Our robot fingers need a soft cap that grips, and that passes touch on to a force sensor beneath it. One fits each of three equal fingers, so we need 120 a year. It should come off by hand when worn.

The cap goes over the end of a nylon finger segment. Measured in mm from that segment's joint axis, toward the tip:

- The cap's edge meets a step at 9, where the segment is 13 wide and 11.9 deep.
- The core is 9.8 wide and 8.7 deep there, tapers, and ends at 24.3.
- A bead runs round the core from 10.2 to 11, 0.4 high at the sides and up to 0.6 on the back. Toward the tip it slopes away, and is gone by 12.
- On the palm side the core is cut back for the sensor strip, which is 0.4 thick, lies flat from 17 to 22 and then bends round the end. On the flat, the strip's outer face is 0.5 to 0.7 below the core's outline.
- The finger may end at 28.

It pinches objects of 0.2 kg and takes knocks of 10 N, indoors.

The cap has to stretch over a bead, grip, and give under a light touch. Silicone does all three, and a simple press mould is enough for 120 a year.

The wall is 1.6 mm, which brings the outside flush with the segment at the step. Over the sensor the silicone also fills the room that the strip leaves in the cut-back core, so the pad is 2.1 to 2.2 mm thick on the strip's flat part. It lies directly on the strip, so a press on the pad reaches the strip.

The inside copies the core and its bead. The bead holds the cap without glue, so a worn one can be pulled off.

Outside, the cap narrows from 13 mm and thins toward the end like a blunt wedge, which helps it get under small objects. It closes in a dome at 27 mm. A groove 0.3 mm wide runs up both sides and over the end.

The model, in CadQuery:

```python
"""Fingertip."""

import math
import cadquery as cq

THROUGH = 40  # length of a cut that goes right through
END, SEAM, WIDTH = 27, 9, 15.4
TIP_DOME, CAP_WALL, BEAD, CAP_SEAM = 5.5, 1.6, 0.4, 0.3  # silicone fingertip
FILM_R = 2.8
FILM_SLOPE = 9
FILM_SUNK = 0.7


def section(z, width, front, back, full):
    """A rounded outline across a digit; full runs from 0.55 (an ellipse) to 1 (nearly square)."""
    mid, half = (front + back) / 2, width / 2
    low, high = mid + (front - mid) * full, mid + (back - mid) * full
    return (
        cq.Workplane("XY", origin=(0, 0, z))
        .moveTo(-half, mid)
        .bezier([(-half, low), (-half * full, front), (0, front)], includeCurrent=True)
        .bezier([(half * full, front), (half, low), (half, mid)], includeCurrent=True)
        .bezier([(half, high), (half * full, back), (0, back)], includeCurrent=True)
        .bezier([(-half * full, back), (-half, high), (-half, mid)], includeCurrent=True)
        .wire()
        .val()
    )


def tip_row(z, inset=0, scale=1):
    """The fingertip at height z: it tapers to a blunt wedge."""
    run = (z - SEAM) / (END - SEAM)
    front, back = -6 + 0.8 * run + 1.1 * run**2 + inset, 5.9 - 1.6 * run - 1.8 * run**2 - inset
    mid, half = (front + back) / 2, (back - front) / 2 * scale
    return z, (WIDTH - 2.4 - 1.2 * run**2 - 2 * inset) * scale, mid - half, mid + half, 0.55 + 0.21 * scale


def tip_rows(inset):
    """Rows at even steps from the seam to the domed end."""
    dome = TIP_DOME - inset
    start, steps = END - TIP_DOME, round((END - TIP_DOME - SEAM) / dome * 3)
    straight = [tip_row(SEAM + (start - SEAM) * k / steps, inset) for k in range(steps)]
    return straight + [
        tip_row(start + dome * math.sin(t), inset, math.cos(t)) for t in map(math.radians, range(0, 86, 17))
    ]


def tip_loft(rows, ruled=False):
    return cq.Workplane(obj=cq.Solid.makeLoft([section(*row) for row in rows], ruled))


def tip_core():
    """What the cap encloses: the phalanx's end, with the force sensor on it."""
    # the force sensor is wrapped round an axis along X; local y points out of the pad, and x toward the tip
    z, _, front, _, _ = tip_row(END - TIP_DOME, CAP_WALL)
    beyond_film = (
        cq.Workplane("YZ", origin=(0, front + FILM_SUNK + FILM_R, z))
        .transformed(rotate=(0, 0, 90 - FILM_SLOPE))
        .moveTo(-10, FILM_R)
        .lineTo(0, FILM_R)
        .threePointArc((FILM_R * math.sqrt(0.5), FILM_R * math.sqrt(0.5)), (FILM_R, 0))
        .lineTo(FILM_R, -10)
        .lineTo(10, -10)
        .lineTo(10, 10)
        .lineTo(-10, 10)
        .close()
        .extrude(THROUGH, both=True)
    )
    _, width, front, back, full = tip_row(SEAM, CAP_WALL)
    # bead that holds the cap
    bead = tip_loft(
        [
            (SEAM + z, width + 2 * out, front - out, back + out, full)
            for z, out in ((1.2, BEAD), (2, BEAD), (3.4, -0.6))
        ],
        ruled=True,
    )
    return tip_loft(tip_rows(CAP_WALL)).cut(beyond_film).union(bead)


def tip_skin():
    """The fingertip's outside, with the seam that runs up its sides and over its end."""
    rows = tip_rows(0)
    half = [(width / 2 - CAP_SEAM, z) for z, width, *_ in rows[:-2]]
    middle = (rows[-1][2] + rows[-1][3]) / 2
    seam = (
        cq.Workplane("XZ", origin=(0, middle, 0))
        .spline([*half, (0, END - CAP_SEAM), *[(-x, z) for x, z in half[::-1]]])
        .lineTo(-15, SEAM)
        .lineTo(-15, SEAM + 30)
        .lineTo(15, SEAM + 30)
        .lineTo(15, SEAM)
        .close()
        .extrude(CAP_SEAM / 2, both=True)
    )
    return tip_loft(rows).cut(seam)


result = tip_skin().cut(tip_core())
```
